This panel closes one flank of an outdoor robot, over a frame plate that carries the arm; a 53 mm pivot spigot passes through it, with four M4 screws at 45° on a 63 mm circle, and twenty are needed a year. From the pivot, s rearward and h up in mm, the skins' inner faces lie at h 155.5 (roof), 117.5 (ledge, 116 ahead of s −116) and −57.5 (floor), with radii 23.5 about (8, 132), hollow 121.5 about (−108, 239), 18.5 about (−218, 97.5) and 48.5 about (−307, −9); the tail runs from (214, 155.5) to (86, −57.5). M3 screws enter at (42, 137.5), (184, 137.5), (−146, 98), (−182, 98), (−257.9, 67.4), (−317.3, 21.6), (−105, −39.5), (−58, −39.5), (58, −39.5), (165.6, 109.9), (100.7, 1.9), (59.1, 108.4), (111.4, 56.1); 20 mm grommets for 2 mm sheet sit at (−28, 65) and (−112, 14).

The frame plate takes the arm's loads, so this piece has to keep weather out, hold the skins in shape and carry what its M3 screws hold. I cut it from 2 mm 5052 sheet, which suits the outdoors and is the thickness the grommets grip.

It stays flat. The outline follows the inner faces of the skins, including the 1.5 mm step at the ledge, so the skins lie on its edge and cover it. The step stands at s −115, 1 mm behind the end of the front skin, so that the two cannot foul; a dab of butyl sealant fills that gap. With no bends, threads or countersinks, the same blank turned over serves the other flank.

The pivot hole is 53.5 mm, which leaves 0.25 mm all round the spigot: the panel must not compete with the frame plate to locate it. The M4 holes are 4.5 mm and the thirteen M3 holes 3.4 mm, which takes up small errors between the panel and the parts behind it. One laser program makes the outline and every hole.

The model, in CadQuery:

```python
"""Side panel."""

import math
import cadquery as cq

CLEAR = {2.5: 2.7, 3: 3.4, 4: 4.5, 5: 5.5, 6: 6.6}  # clearance holes
RING_D = 53
RING_PCD = 63
SKIN_T = 1.5
SIDE_T = 2
ROOF_H, LEDGE_H, TAIL_S, TAIL_ANGLE = 157, 119, 214, 59
ROOF_BEND, VALLEY, SHOULDER, NOSE = (8, 25), (-108, 120), (-218, 20), (-307, -9, 50)  # s, radius; the nose also h
LAP = (-116, -160)
ANGLE_HOLE = 18
ROOF_ANGLES, LEDGE_ANGLES, FRONT_ANGLES, FLOOR_ANGLES, REAR_ANGLES = (42, 184), (-146, -182), (50, 125), (58,), (64, 190)
RAIL_SCREWS = (-105, -58)
GROMMETS = ((-28, 65), (-112, 14))
GROMMET_D = 20
FLOOR_H = NOSE[1] - NOSE[2]
TRAY_AT = (98, 95)
TRAY_ANGLE = -45
TRAY_ANGLES = 37


def polar(r, angle):
    return (r * math.cos(math.radians(angle)), r * math.sin(math.radians(angle)))


def tangents(circles):
    """The straights of a line that runs anticlockwise round circles (x, y, r); r < 0 is a hollow, r = 0 a corner."""
    lines = []
    for (x1, y1, r1), (x2, y2, r2) in zip(circles, circles[1:]):
        way = math.atan2(y2 - y1, x2 - x1) + math.asin(max(-1, min(1, (r1 - r2) / math.hypot(x2 - x1, y2 - y1))))
        out = cq.Vector(math.sin(way), -math.cos(way))
        lines.append((cq.Vector(x1, y1) + out * r1, cq.Vector(x2, y2) + out * r2))
    return lines


def outline(circles):
    """Those straights and the arcs between them, closed; the first circle is a corner."""
    lines = tangents([*circles, circles[0]])
    end = lines[0][0]
    profile = cq.Workplane("XY").moveTo(end.x, end.y)
    for a, b in lines:
        if (a - end).Length > 1e-6:
            profile = profile.tangentArcPoint((a.x, a.y), relative=False)
        profile = profile.lineTo(b.x, b.y)
        end = b
    return profile.close()


UPPER_SKIN = [(TAIL_S, ROOF_H, 0), (ROOF_BEND[0], ROOF_H - ROOF_BEND[1], ROOF_BEND[1]), (VALLEY[0], LEDGE_H + VALLEY[1], -VALLEY[1]), (LAP[1], LEDGE_H, 0)]
REAR_TOP, REAR_WAY = cq.Vector(TAIL_S, ROOF_H - SKIN_T), cq.Vector(*polar(1, 180 + TAIL_ANGLE))
REAR_L = (ROOF_H - FLOOR_H - 2 * SKIN_T) / math.sin(math.radians(TAIL_ANGLE))
REAR_FOOT = REAR_TOP + REAR_WAY * REAR_L
NOSE_SKIN = [(LAP[0], LEDGE_H - SKIN_T, 0), (SHOULDER[0], LEDGE_H - SKIN_T - SHOULDER[1], SHOULDER[1]), NOSE, (REAR_FOOT.x - 2, FLOOR_H, 0)]


def lying(point, along, side=1):
    """A frame on a sheet: x along its section, z out of it (to the right of x, or to the left with side=-1)."""
    along = cq.Vector(along)
    return cq.Plane(origin=cq.Vector(point), xDir=along, normal=cq.Vector(along.y, -along.x, 0) * side)


ROOF = lying((0, ROOF_H), (1, 0), -1)  # x is s on this and on the next two
LEDGE = lying((0, LEDGE_H), (1, 0), -1)
FLOOR = lying((0, FLOOR_H), (1, 0))
FRONT_TOP, FRONT_FOOT = tangents(NOSE_SKIN)[1]
FRONT = lying(FRONT_TOP, FRONT_FOOT - FRONT_TOP)
REAR = lying(REAR_TOP, REAR_WAY, -1)  # on the inner face; x runs down the panel
TRAY = lying(TRAY_AT, polar(1, TRAY_ANGLE), -1)  # on the underside
STATIONS = [  # frame, place along it, depth of the face that the angle sits on
    *[(ROOF, s, SKIN_T) for s in ROOF_ANGLES],
    *[(LEDGE, s, 2 * SKIN_T) for s in LEDGE_ANGLES],
    *[(FRONT, s, SKIN_T) for s in FRONT_ANGLES],
    *[(FLOOR, s, SKIN_T) for s in FLOOR_ANGLES],
    *[(FLOOR, s, SKIN_T) for s in RAIL_SCREWS],
    *[(REAR, s, 0) for s in REAR_ANGLES],
    *[(TRAY, s, 0) for s in (-TRAY_ANGLES, TRAY_ANGLES)],
]


def side_screws():
    """s and h of the screw that holds each angle to the side panel."""
    return [frame.toWorldCoords((s, 0, -depth - ANGLE_HOLE)).toTuple()[:2] for frame, s, depth in STATIONS]


def inside(circle):
    return (*circle[:2], circle[2] - SKIN_T)


lap = [(LAP[0] + 1, LEDGE_H - k * SKIN_T, 0) for k in (1, 2)]
result = (
    outline([(REAR_TOP.x, REAR_TOP.y, 0), *map(inside, UPPER_SKIN[1:3]), *lap, *map(inside, NOSE_SKIN[1:3]), (REAR_FOOT.x, REAR_FOOT.y, 0)])
    .pushPoints([(0, 0)])
    .circle(RING_D / 2 + 0.25)
    .polarArray(RING_PCD / 2, 45, 360, 4)
    .circle(CLEAR[4] / 2)
    .pushPoints(side_screws())
    .circle(CLEAR[3] / 2)
    .pushPoints(GROMMETS)
    .circle(GROMMET_D / 2)
    .extrude(SIDE_T)
)
```
